In the side of a robot's forearm, a 42 mm bore holds a wrist bearing and, outside it, a loose shim ring of 37 by 41.8 mm; something has to keep both in against up to 200 N along the axis. The casting's outer face has six M3 threads on a 49 mm circle about that bore, a gasket leaves 57 mm free around it, and a moving belt passes 6.5 mm above the face. The bearing's inner ring turns and is 33.8 mm across, the place is closed and dry, and one goes into each of 2,000 robots a year.

Height decides this piece: an M3 head is 3 mm high and the belt passes at 6.5 mm. A flat ring of 2 mm leaves 1.5 mm between heads and belt.

That thickness is strong enough. The shim presses about 4.5 mm inside the screw circle, so 200 N spread round it gives 200 × 4.5 / (π × 49) = 5.8 N mm per millimetre, and a stress of 6 × 5.8 / 2² = 9 MPa. Plain DC01 sheet will do, laser cut and zinc plated.

The hole is 38 mm. It covers a 1.9 mm band of the shim all round and stays 2.1 mm clear of the turning inner ring. Outside, the ring measures 56 mm, just inside the gasket. Six evenly spaced screws back the shim all the way round, so it cannot tilt the bearing.

The model, in build123d:

```python
"""Bearing retainer."""

import math
from collections import namedtuple
from build123d import *

def polar(radius, angle, at=(0, 0)):
    return at[0] + radius * math.cos(math.radians(angle)), at[1] + radius * math.sin(math.radians(angle))


def bolt_circle(diameter, count, start=0, at=(0, 0)):
    return [polar(diameter / 2, start + 360 * k / count, at) for k in range(count)]


CLEAR = {2.5: 2.9, 3: 3.4, 4: 4.5, 5: 5.5, 6: 6.6}
CHEEK_ROOM = 28
RETAINER_SCREWS = bolt_circle(49, 6)
J5_SHIM = (37, 41.8, 0.5)  # the shim's bore, outside and thickness; it is chosen to stand 0.1 proud of the casting's face, so that the retainer, screwed down flat, springs this side of the forearm outward and preloads the bearing


def arcs(circles, inset=0):
    """Start, middle and end of each arc of the outline that runs anticlockwise round circles, straight between them."""
    if len(circles) == 1:
        return [[polar(circles[0][2] - inset, start + angle, circles[0]) for angle in (0, 90, 180)] for start in (0, 180)]
    normals = [math.degrees(math.atan2(d - b, c - a) - math.acos((r - s) / math.hypot(c - a, d - b)))
               for (a, b, r), (c, d, s) in zip(circles, circles[1:] + circles[:1])]
    found = []
    for k, (u, v, radius) in enumerate(circles):
        sweep_angle = (normals[k] - normals[k - 1]) % math.copysign(360, radius)
        found.append([polar(radius - inset, normals[k - 1] + f * sweep_angle, (u, v)) for f in (0, 0.5, 1)])
    return found


def chain(bends):
    """The closed line through arcs (start, middle, end), straight where they don't meet."""
    edges = []
    for (start, middle, end), following in zip(bends, bends[1:] + bends[:1]):
        if math.dist(start, end) > 0.001:
            edges.append(Edge.make_three_point_arc(start, middle, end))
        if math.dist(end, following[0]) > 1e-6:
            edges.append(Edge.make_line(end, following[0]))
    return Wire(edges)


def outline(circles, inset=0, on=Plane.XY):
    return on * Face(chain(arcs(circles, inset)))


CENTRE = (0, 0)
Flat = namedtuple("Flat", "thickness rim holes windows threads", defaults=((), ()))


def sized(spots, size):
    return [(spot, size) for spot in spots]


RETAINER = Flat(2, [(*CENTRE, CHEEK_ROOM)], [(CENTRE, J5_SHIM[0] + 1), *sized(RETAINER_SCREWS, CLEAR[3])])
sheet = RETAINER

with BuildPart() as piece:
    with BuildSketch():
        add(outline(sheet.rim))
        for window in sheet.windows:
            add(outline(window), mode=Mode.SUBTRACT)
        for spot, diameter in [*sheet.holes, *sheet.threads]:
            with Locations(spot):
                Circle(diameter / 2, mode=Mode.SUBTRACT)
    extrude(amount=sheet.thickness)

result = piece.part
```
